Each flank of the robot's trunk needs a piece that ties the shoulder beam to the deck below, closes the shoulder bearing's seat, and takes the body covers. Left and right should be the same piece. Coordinates from the waist axis: x back, y up.

The shoulder axis is at (-60, 552). Its bearing, 47 outside diameter, lies open behind the member, and a 33 mm shaft turns through it. The beam has M5 threads at x = -87 and -33, y = 516 and 573; its top is at 580. The deck has M5 threads at x = -55, -10 and 35, y = 246. A back plate stands at x = 50. Covers are fixed by M4 screws at x = -66, y = 215, 300, 430 and 490.

Half the waist's torque, 149 N m, acts in the plane of x and y. Quantity: four yearly.

The main forces lie in one plane, so a flat sheet is enough: 5 mm 5052-H32, laser-cut, then drilled and tapped, with its edges broken and anodised. Tapping right through lets one piece serve both flanks. The thickness gives the M4 cover screws seven turns of thread.

A 43 mm hole at the shoulder laps the bearing's outer ring by 2 mm all round and clears the shaft by 5.

Three windows with sloping bars between them lighten the plate. In front a strip 42 wide remains, which carries the cover threads, and behind one of 16. Their middles are 115 apart, so 149 N m puts 1.3 kN in each, and 1,300 / (16 × 5) = 16 MPa in the narrower.

The rear edge ends at x = 50, level with the back plate's front face, and slopes forward above y = 440. The top is flush with the beam.

The part in build123d (millimetres):

```python
"""Side plate. x back and y up from the waist axis. Its round hole keeps the shoulder bearing in."""

import math
from typing import NamedTuple
from build123d import *

SHOULDER_UP = 552
SHOULDER_AHEAD = 60
SLAB = 32
BORE = 20
KNEE_BORE = 25
PISTON_L = 16
SHORT_STROKE = 51
GLANDS = {BORE: (24, 27, 21), KNEE_BORE: (30, 33, 24)}  # thread, flange, hexagon
GLAND_PITCH = 1.5
GLAND_L = 24
COUNTERBORE, COUNTERBORE_L, BORE_RAMP = 1.5, 25, 1.3  # so much wider than the bore: the rod-end ports open here, clear of the piston's seal, which enters the bore behind them by a ramp of 30 degrees
END_ROOM = 4
END_WALL = 12
VALVE_AT, VALVE_ASIDE, PORT_R, VALVE_SCREWS = 22, 1, 6.1, (13.1, 11.9)  # valve pad to ISO 10372 size 01
GALLERY_UP = 16
CAP_GALLERY_OUT = 9.5
SENSOR_WALL = 8
CAP_GALLERY_UP = {BORE: 16, KNEE_BORE: 17.5}
PLUGS = {6: 6.5, 8: 8.5, 10: 11}  # ball expander plugs: diameter, length
ARM_VALVES = 156
SLIDER_FOOT = 10
RAIL_H = 13
RAIL_GAP = 2.5
WAIST_CELL = 40
RELIEF_DEPTH, RELIEF_FLOOR, RELIEF_RAMP = 0.6, 4.4, 1  # ports open into a ramped groove, so that no seal rides over their edges
DECK_T = 10
DECK_Y = (-70, 50)
BEAM_DEEP = 34
BEAM_Z = (-44, 28)
SIDE_T = 5
BEAM_END_SCREWS = [(y, z) for y in (-27, 27) for z in (-36, 21)]
DECK_END_SCREWS = (-55, -10, 35)
CHEST_SCREWS = (430, 490)
BELLY_SCREWS = (215, 300)
COVER_SCREW_Y = -66
O, X, Y, Z = Vector(0, 0, 0), Vector(1, 0, 0), Vector(0, 1, 0), Vector(0, 0, 1)
ZX = Plane(O, x_dir=X, z_dir=-Y)  # sketches in x and z; extrudes towards -y


def polar(radius, degrees):
    return Vector(radius * math.cos(math.radians(degrees)), radius * math.sin(math.radians(degrees)), 0)


class Frame(NamedTuple):
    """An origin and three axes. A mirrored limb has a left-handed frame, and so the same sizes as its twin."""
    origin: Vector = O
    x: Vector = X
    y: Vector = Y
    z: Vector = Z

    def way(self, *v):
        v = Vector(*v)
        return self.x * v.X + self.y * v.Y + self.z * v.Z

    def point(self, *p):
        return self.origin + self.way(*p)

    def inner(self, at=O, x=X, y=Y, z=Z):
        return Frame(self.point(at), self.way(x), self.way(y), self.way(z))

    def turned(self, at, degrees):
        return self.inner(at, polar(1, degrees), polar(1, degrees + 90))

    def facing(self, at, z=Z, x=None):
        z = Vector(z).normalized()
        x = Vector(x) if x is not None else (X if abs(z.X) < 0.7 else Y)
        x = (x - z * x.dot(z)).normalized()
        return self.inner(at, x, z.cross(x), z)

    def location(self, mirrored=False):
        return Location(Plane(self.origin, x_dir=self.x, z_dir=self.x.cross(self.y) if mirrored else self.z))


def rim(points):
    """A closed wire through corners (x, y, radius), counter-clockwise."""
    corners = [(Vector(p[0], p[1], 0), p[2] if len(p) > 2 else 0) for p in points]
    if sum(a.cross(b).Z for (a, _), (b, _) in zip(corners, corners[1:] + corners[:1])) < 0:
        corners.reverse()
    ends, edges = [], []
    for k, (p, r) in enumerate(corners):
        back, on = (corners[k - 1][0] - p).normalized(), (corners[(k + 1) % len(corners)][0] - p).normalized()
        half = math.acos(max(-1, min(1, back.dot(on)))) / 2
        reach = r / math.tan(half) if r else 0
        ends.append((p + back * reach, p + (back + on).normalized() * (r / math.sin(half) - r) if r else None, p + on * reach))
    for k, (start, middle, end) in enumerate(ends):
        if middle is not None:
            edges.append(Edge.make_three_point_arc(start, middle, end))
        if (ends[(k + 1) % len(ends)][0] - end).length > 1e-6:
            edges.append(Edge.make_line(end, ends[(k + 1) % len(ends)][0]))
    return Wire(edges)


def outline(points, plane=Plane.XY):
    return plane * Face(rim(points))


def section_of(profile):
    """The half section (radius, z) of a turned piece, to revolve about z."""
    return outline(profile, ZX)


PITCHES = {3: 0.5, 4: 0.7, 5: 0.8, 6: 1, 8: 1.25}
CLEARANCE = {3: 3.4, 4: 4.5, 5: 5.5, 6: 6.6, 8: 9}
POINT = 0.5 / math.tan(math.radians(59))  # a drill's point, in diameters


class Bore(NamedTuple):
    """A hole from `at`, `depth` deep at its full diameter. kind: drilled, reamed, flat, the tapered seat of a port's O-ring, or a relief round `at` inside a bore.
    thread: (size, pitch, depth). fitting: what closes it. ramp: the length of a lead that is flatter than 45 degrees."""
    at: Vector
    along: Vector
    d: float
    depth: float
    kind: str = "drilled"
    thread: tuple = ()
    lead: float = 0
    through: bool = False
    fitting: str = ""
    ramp: float = 0

    @property
    def pilot(self):
        return self.d if self.kind != "reamed" else round(self.d - 0.3, 1) if self.d <= 13 else math.floor(2 * self.d - 0.2) / 2

    def within(self, frame):
        return self._replace(at=frame.point(self.at), along=frame.way(self.along))

    def solid(self):
        r, top = self.d / 2, (self.thread[0] if self.thread else self.d) / 2
        if self.kind == "relief":
            half = [(0, RELIEF_FLOOR / 2 + RELIEF_RAMP), (r, RELIEF_FLOOR / 2 + RELIEF_RAMP), (r + RELIEF_DEPTH, RELIEF_FLOOR / 2)]
            return Plane(self.at, z_dir=self.along).location * Solid.revolve(section_of(half + [(u, -z) for u, z in reversed(half)]), 360, Axis.Z)
        side = [(top + self.lead, 0), (top, self.ramp or self.lead)] if self.lead else [(top, 0)]
        if self.thread and self.thread[2] < self.depth:
            side += [(top, self.thread[2]), (r, self.thread[2])]
        side += [(top if self.thread and self.thread[2] >= self.depth else r - (self.depth - self.ramp) * (self.kind == "seat"), self.depth)]
        if self.through or self.kind in ("flat", "seat"):
            side += [(0, self.depth)]
        elif self.kind == "reamed":
            side += [(self.pilot / 2, self.depth), (0, self.depth + POINT * self.pilot)]
        else:
            side += [(0, self.depth + POINT * self.d)]
        return Plane(self.at, z_dir=self.along).location * Solid.revolve(section_of([(0, 0), *side]), 360, Axis.Z)


def drilled(at, along, d, depth, through=False, **more):
    return Bore(Vector(at), Vector(along).normalized(), d, depth, through=through, **more)


def reamed(at, along, d, depth, through=True, lead=0.5):
    return drilled(at, along, d, depth, through, kind="reamed", lead=lead)


def tapped(at, along, size, engaged, pitch=None, depth=0, through=False, **more):
    pitch = pitch or PITCHES[size]
    core = round(size - pitch - 0.001, 1)
    if through:
        return drilled(at, along, core, engaged, True, thread=(size, pitch, engaged), **more)
    threaded = round(engaged + 1.5 * pitch + 0.05, 1)
    return drilled(at, along, core, max(depth, round(threaded + 1.5 * pitch + 0.2, 1)), thread=(size, pitch, threaded), **more)


def gallery(at, along, d, depth):
    """An oil drilling, and the step at its mouth on which an expander plug is set."""
    size = min(size for size in PLUGS if size > d + 0.5)
    return [drilled(at, along, size, PLUGS[size], fitting=f"Plug {size}"), drilled(Vector(at) + Vector(along) * PLUGS[size], along, d, depth - PLUGS[size])]


def drillings(holes):
    return [hole.solid() for hole in holes]


class Cell(NamedTuple):
    """frame: x into the bore from its mouth, y towards the cap-end gallery, z towards the valve pad."""
    frame: Frame
    stroke: float
    pad: float = SLAB
    fed: int = 1  # the side of the valve, along x, on which pressure comes in
    sensor: str = "Pressure sensor"
    bore: float = BORE
    feed: float = GALLERY_UP  # the galleries of pressure and return, above the bore's axis
    foot: float = SLIDER_FOOT  # the carriage's top, from the bore's axis

    @property
    def sensor_floor(self):
        return self.bore / 2 + SENSOR_WALL

    @property
    def bore_end(self):
        return GLAND_L + PISTON_L + self.stroke + END_ROOM

    @property
    def length(self):
        return self.bore_end + END_WALL

    @property
    def valve(self):
        """Its pressure port lies under the coil's socket."""
        return self.frame.inner((VALVE_AT, VALVE_ASIDE, self.pad), X * self.fed, Y * self.fed)

    def holes(self):
        level, thread = CAP_GALLERY_UP[self.bore] if self.pad == SLAB else self.pad - 14, GLANDS[self.bore][0]
        cap_end, a, b = self.bore_end - 2.8, VALVE_ASIDE + PORT_R, VALVE_ASIDE - PORT_R
        mouth, wide = tapped(O, X, thread, 9, GLAND_PITCH, lead=0.5), self.bore + COUNTERBORE
        sensor = lambda x, y, depth: tapped((x, y, -self.sensor_floor), Z, 6, 5, 0.75, depth, fitting=self.sensor)
        return [hole.within(self.frame) for hole in (
            mouth,
            reamed(X * mouth.depth, X, wide, COUNTERBORE_L - mouth.depth, False, (mouth.d - wide) / 2),
            reamed(X * COUNTERBORE_L, X, self.bore, self.bore_end - COUNTERBORE_L, False, COUNTERBORE / 2)._replace(ramp=BORE_RAMP),
            tapped((self.length, 0, 0), -X, 8, END_WALL - 3, 1, through=True, fitting="probe"),
            *gallery((self.length, CAP_GALLERY_OUT, level), -X, 7, self.length - VALVE_AT),
            drilled((VALVE_AT, b, self.pad), -Z, 3.3, self.pad - 6),
            drilled((VALVE_AT, a, self.pad), -Z, 3.3, self.pad - level),
            *(drilled((VALVE_AT + s * PORT_R, VALVE_ASIDE, self.pad), -Z, 3.3, self.pad - self.feed) for s in (-1, 1)),
            *(tapped((VALVE_AT + i * VALVE_SCREWS[0], VALVE_ASIDE + j * VALVE_SCREWS[1], self.pad), -Z, 4, 6) for i in (-1, 1) for j in (-1, 1)),
            sensor(VALVE_AT, b, 13),
            sensor(cap_end, a, self.sensor_floor + level))]

    def pocket(self):
        """The sensors' pocket in the face opposite the valve."""
        corners = [self.frame.point(x, y, 0) for x, y in ((8, -18), (self.length - 6, -18), (self.length - 6, 14.5), (8, 14.5))]
        return outline([(p.X, p.Y, 6.5) for p in corners], Plane.XY.offset(-self.sensor_floor))

    def rail(self, length):
        """The rail's own frame: x along it, z up from its seat."""
        return self.frame.inner((-RAIL_GAP - length / 2, -self.foot - RAIL_H, 0), X, -Z, Y)


WAIST_CYLINDER = Cell(Frame(Vector(ARM_VALVES - VALVE_AT, WAIST_CELL, 0)), SHORT_STROKE)
YOKE_TOP = ARM_VALVES - VALVE_AT + WAIST_CYLINDER.length


def plate_taps(spots, size, thick):
    return [tapped((p[0], p[1], thick), -Z, size, thick, through=True) for p in map(tuple, spots)]


DECK_Z = YOKE_TOP + DECK_T / 2
SIDE_HOLES = plate_taps([(COVER_SCREW_Y, z) for z in CHEST_SCREWS + BELLY_SCREWS], 4, SIDE_T)
SIDE_BOLTS = [(y - SHOULDER_AHEAD, z + SHOULDER_UP) for y, z in BEAM_END_SCREWS] + [(y, DECK_Z) for y in DECK_END_SCREWS]

top, front, back = SHOULDER_UP + BEAM_Z[1], -SHOULDER_AHEAD - BEAM_DEEP, DECK_Y[1]
with BuildPart() as plate:
    with BuildSketch():
        add(outline([(front, 204, 6), (-50, 204, 10), (back, 232, 6), (back, 440, 30), (BEAM_DEEP - SHOULDER_AHEAD + 4, top, 6), (front, top, 3)]))
        add([outline(w) for w in ([(-52, 268, 8), (32, 268, 8), (-52, 360, 8)], [(34, 292, 8), (34, 420, 8), (-48, 380, 8)], [(-52, 400, 8), (24, 440, 8), (-12, 498, 8), (-52, 498, 8)])], mode=Mode.SUBTRACT)
        with Locations((-SHOULDER_AHEAD, SHOULDER_UP)):
            Circle(21.5, mode=Mode.SUBTRACT)
        with Locations(*SIDE_BOLTS):
            Circle(CLEARANCE[5] / 2, mode=Mode.SUBTRACT)
    extrude(amount=SIDE_T)
    add(drillings(SIDE_HOLES), mode=Mode.SUBTRACT)

result = plate.part
```
